On top of a robot's mast a lidar stands on four posts, above the cameras. Design the piece between posts and lidar.

- Lidar: 103 mm across, 0.83 kg. One 1/4-20 screw in its middle, driven from below, and two 4 mm pins 88.9 mm apart on the x axis, which fix its heading. The pins stay in this part when the lidar is taken off.
- Posts: M4 threads at x = ±16, y = ±57 from the lidar's axis. Their screws go in from above and must be reachable with the lidar in place.
- An antenna, 10 mm across, stands at x = 68, y = 6.
- Outdoors, with slopes of up to 40°.
- Quantity: 40 a year.

It is a flat adapter between two hole patterns, so a laser-cut 4 mm plate of 6061 is enough, tumbled and anodised black.

A 103 mm disc supports the whole foot of the lidar. A bar of 46 × 128 mm crosses it and carries the post holes outside the lidar's edge: they lie 59 mm from the axis, so an M4 button head clears the housing by almost 4 mm. On the antenna's side the plate ends at 51.5 mm, well short of it.

The middle hole is 6.8 mm, a loose fit for the 1/4 inch screw, because the pins do the locating. Their holes are reamed to 3.98 mm, so the pins press in and stay when the lidar is changed.

The part in CadQuery (millimetres):

```python
"""Lidar plate."""

import cadquery as cq

DOWEL_TIGHT = 0.02
CAGE_T = 4
LIDAR_D = 103
LIDAR_POSTS = (32, 114)
CLEAR = {3: 3.4, 4: 4.5, 5: 5.5, 6: 6.6, 8: 9}

LIDAR_PINS = [(88.9 / 2, 0), (-88.9 / 2, 0)]  # the lidar's foot: two pins 3 1/2 inch apart and a 1/4-20 screw

plate = (
    cq.Workplane("XY")
    .rect(LIDAR_POSTS[0] + 14, LIDAR_POSTS[1] + 14)
    .extrude(CAGE_T)
    .edges("|Z")
    .fillet(6)
    .union(cq.Workplane("XY").circle(LIDAR_D / 2).extrude(CAGE_T))
)

plate = (
    plate.faces(">Z")
    .workplane(origin=(0, 0, CAGE_T))
    .rarray(LIDAR_POSTS[0], LIDAR_POSTS[1], 2, 2)
    .hole(CLEAR[4])
    .pushPoints([(0, 0)])
    .hole(6.8)
    .pushPoints(LIDAR_PINS)
    .hole(4 - DOWEL_TIGHT)
)

result = plate
```
